Staff read a valve's position through this window on top of a switch box, from the side and from above. The datum is the centre of the lid's flat top, with M4 threads at ±26 mm both ways. Beneath the window stands a fixed half-round mask of 23.7 mm radius, which must not turn; at its foot it has two tabs in line, parallel to one side of the threads' square, 50 mm over both, 4 mm wide and 1.5 mm thick, lying on the lid. The box is hosed down and knocked, and must reach IP65. 3,000 windows a year are required.

A clear part that takes knocks and can be read from all round points to a half ball in polycarbonate, injection moulded.

The outer radius is 26 mm and the wall 2 mm, so the inside clears the mask by 0.3 mm. The foot is a flange of 31 mm radius, 3.5 mm thick, with four ears, 9 mm wide, that reach out to the M4 screws. The rest of the flange stays small.

Under the flange a groove 1.1 mm deep takes an O-ring of 54 × 1.5 mm, squeezed 27% against the lid. The screws lie outside it, so their 4.5 mm holes cannot let water in.

A slot across the underside, 50.2 × 4.2 mm, drops over the mask's tabs and keeps the mask from turning without screws of its own. It ends 1.6 mm inside the seal's groove. Flange and holes have 1 degree of draft.

The model, in CadQuery:

```python
"""Dome."""

from math import cos, hypot, radians, sin

import cadquery as cq

SIDES = (-1, 1)
CORNERS = [(a, b) for a in SIDES for b in SIDES]
DOME_SCREWS = [(26 * a, 26 * b) for a, b in CORNERS]
DOME_R = 26
DOME_WALL = 2
MASK_WALL = 1.5
DOME_FLANGE_R = 31
DOME_FLANGE_T, DOME_GROOVE, MASK_TABS = 3.5, (53.4, 57.6, 1.1), (50, 4, MASK_WALL)


def ring(bore, outside, height, z=0):
    return (
        cq.Workplane("XY", origin=(0, 0, z))
        .circle(outside / 2)
        .circle(bore / 2)
        .extrude(height)
    )


def half_ball(radius):
    return cq.Workplane("XY").sphere(radius, angle1=0)


def turned(x, y, angle):
    c, s = cos(radians(angle)), sin(radians(angle))
    return (x * c - y * s, x * s + y * c)


def flange_plan(lug_r, fillet_r):
    """The round flange with a lug at each screw, its inner corners filleted."""
    reach = hypot(*DOME_SCREWS[0])
    # Centre of the fillet between the flange's rim and the side of a lug
    y = lug_r + fillet_r
    x = ((DOME_FLANGE_R + fillet_r) ** 2 - y**2) ** 0.5
    k = DOME_FLANGE_R / (DOME_FLANGE_R + fillet_r)

    plan = cq.Workplane("XY").moveTo(*turned(reach, -lug_r, 45))
    for angle in (45, 135, 225, 315):
        plan = (
            plan.threePointArc(turned(reach + lug_r, 0, angle), turned(reach, lug_r, angle))
            .lineTo(*turned(x, lug_r, angle))
            .tangentArcPoint(turned(k * x, k * y, angle), relative=False)
            .threePointArc(
                turned(DOME_FLANGE_R, 0, angle + 45),
                turned(k * x, -k * y, angle + 90),
            )
            .tangentArcPoint(turned(x, -lug_r, angle + 90), relative=False)
            .lineTo(*turned(reach, -lug_r, angle + 90))
        )
    return plan.close()


flange = flange_plan(9 / 2, 2).extrude(DOME_FLANGE_T, taper=1)

screw_holes = (
    cq.Workplane("XY")
    .pushPoints(DOME_SCREWS)
    .circle(4.5 / 2)
    .extrude(DOME_FLANGE_T, taper=1)
)

mask_slot = (
    cq.Workplane("XY", origin=(0, 0, -0.1))
    .box(*[size + 0.2 for size in MASK_TABS], centered=(True, True, False))
)

result = (
    half_ball(DOME_R)
    .union(flange)
    .cut(screw_holes)
    .cut(cq.Workplane("XY").sphere(DOME_R - DOME_WALL))
    .cut(ring(*DOME_GROOVE))
    .cut(mask_slot)
)
```
